- Purpose: a dark cover over the depth camera above a robot's face screen. It also holds the camera's clear window.
- Datum: the floor of the bay that it sits in, at the camera's centre.
- Bay: 130 wide between two cheeks, upper end 24.3 above the centre; open below, where its floor ends 27 under the centre.
- Camera: 84 x 18 x 11 deep, lens rims up to 12.5 from the floor, all within 34 of the centre sideways.
- Window: 72 x 19 x 2, corners of 2, bonded, in front of the lenses.
- Fixing points: two 2.9 mm tapping screws come through the floor from behind at x ±54 and reach 6.5 in. Nothing may show in front.
- Depth: 20 at most, so that it doesn't stand out from the brow.
- It is touched and wiped with a damp cloth; 400 a year.

A thin box with bosses and a stepped window seat is awkward to machine and small enough for a simple two-part mould, so it is injection moulded in black ABS. Walls are 2.5 mm, with 1° of draft and 0.7 mm fillets in the inside corners.

The outside is 128.8 x 44 x 16 mm, which leaves 0.6 mm to each cheek. The long front edges are rounded at 9 mm.

The window drops into a recess 72.6 x 19.6 and 2.5 deep, so its face lies 0.5 mm below the surface, out of the way of a cloth. It rests on a ledge 2 mm thick round a 68 x 15 opening. The ledge starts 11.5 mm from the floor, just clear of the camera's body, and the lens rims stand inside the opening.

Two 6.5 mm bosses take the screws in 2.3 mm pilot holes. These stop 1.75 mm short of the front, so no hole shows there. But the bosses' walls are 2.1 mm thick, and 2.47 mm where they meet the front; the rule against sink marks is 60% of the front's wall, or 1.5 mm. On a plain front a dent would be likely to show over each boss. So a groove 1.5 mm wide and 0.75 mm deep runs round each boss in the inside of the front, and the pilot holes go as deep as the grooves, which leaves 1.75 mm of front there. The largest ball that fits into a boss's root is then 2.8 mm across. On a plain front it would be 3.3 mm, and 2.9 mm even with walls of 1.5 mm, so these bosses should sink no more than ones that keep the rule.

The model, in CadQuery:

```python
"""Camera pod. The bay's floor is z = 0, with z toward the front and y up; the camera's centre lies at y = EYE_UP, not at the origin."""

import cadquery as cq

SIDES = (-1, 1)
FACE_PLAY = 0.3
VISOR_HALF = 82
CHEEK_W = 17
POD_FOOT = 257
POD_TOP = 301
POD_H = 16
POD_SCREW_X = 54
EYE_W, EYE_H, EYE_UP, EYE_T, EYE_LEDGE = 72, 19, 277, 2, 2  # the camera's window, clear to light and infrared
CAMERA_D = 11
POD_SCREWS = [(side * POD_SCREW_X, EYE_UP) for side in SIDES]
POD_ROUND, POD_BOSS_D, POD_PILOT = 9, 6.5, 2.3
POD_GROOVE_D, POD_GROOVE = 10.5, 0.75  # round each boss's root, against sink marks: diameter (like the boss's, before draft) and depth
MOULD_WALL, MOULD_DRAFT, MOULD_FILLET = 2.5, 1, 0.7  # draft in degrees


def sharp_edges(core):
    """The sharp outside edges of a mould's core above the parting face: the piece's inside corners."""
    def sharp(edge):
        middle = edge.positionAt(0.5)
        normals = [face.normalAt(middle) for face in core.Faces() if any(edge.isSame(e) for e in face.Edges())]
        return len(normals) == 2 and normals[0].dot(normals[1]) < 0.98 and not core.isInside(middle + (normals[0] - normals[1]).normalized() * 0.05)

    return [edge for edge in core.Edges() if edge.BoundingBox().zmax > 0.01 and sharp(edge)]


def pod_body(inset):
    return (
        cq.Workplane("XY", origin=(0, (POD_FOOT + POD_TOP) / 2, 0))
        .rect(2 * (VISOR_HALF - CHEEK_W - 2 * FACE_PLAY - inset), POD_TOP - POD_FOOT - 2 * inset)
        .extrude(POD_H - inset, taper=MOULD_DRAFT)
        .faces(">Z").edges("|X").fillet(POD_ROUND - inset)
    )


def screw_pins(diameter, height, taper):
    return cq.Workplane("XY").pushPoints(POD_SCREWS).circle(diameter / 2).extrude(height, taper=taper)


def pod_hollow():
    """The room inside the pod, round its two screw bosses and the ledge of its window."""
    room = pod_body(MOULD_WALL)
    # reaches into the front; the bosses leave a groove of it
    grooves = screw_pins(POD_GROOVE_D, POD_H - MOULD_WALL + POD_GROOVE, MOULD_DRAFT)
    bosses = screw_pins(POD_BOSS_D, POD_H, -MOULD_DRAFT)
    ledge = (
        cq.Workplane("XY", origin=(0, EYE_UP, CAMERA_D + 0.5))
        .placeSketch(
            cq.Sketch()
            .rect(EYE_W + 2 * EYE_LEDGE, EYE_H + 2 * EYE_LEDGE)
            .vertices()
            .fillet(2 + EYE_LEDGE)
        )
        .extrude(POD_H, taper=-MOULD_DRAFT)
    )
    hollow = room.union(grooves).cut(bosses).cut(ledge)
    hollow = hollow.newObject(sharp_edges(hollow.val())).fillet(MOULD_FILLET)
    pilots = screw_pins(POD_PILOT, POD_H - MOULD_WALL + POD_GROOVE, MOULD_DRAFT / 2)
    return hollow.union(pilots)


outside, hollow = pod_body(0), pod_hollow()
opening = cq.Workplane("XY", origin=(0, EYE_UP, 0)).box(
    EYE_W - 2 * EYE_LEDGE, EYE_H - 2 * EYE_LEDGE, POD_H, centered=(True, True, False)
)
window = (
    cq.Workplane("XY", origin=(0, EYE_UP, POD_H))
    .placeSketch(cq.Sketch().rect(EYE_W + 2 * FACE_PLAY, EYE_H + 2 * FACE_PLAY).vertices().fillet(2))
    .extrude(-EYE_T - 0.5)
)

result = outside.cut(hollow).cut(opening).cut(window)
```
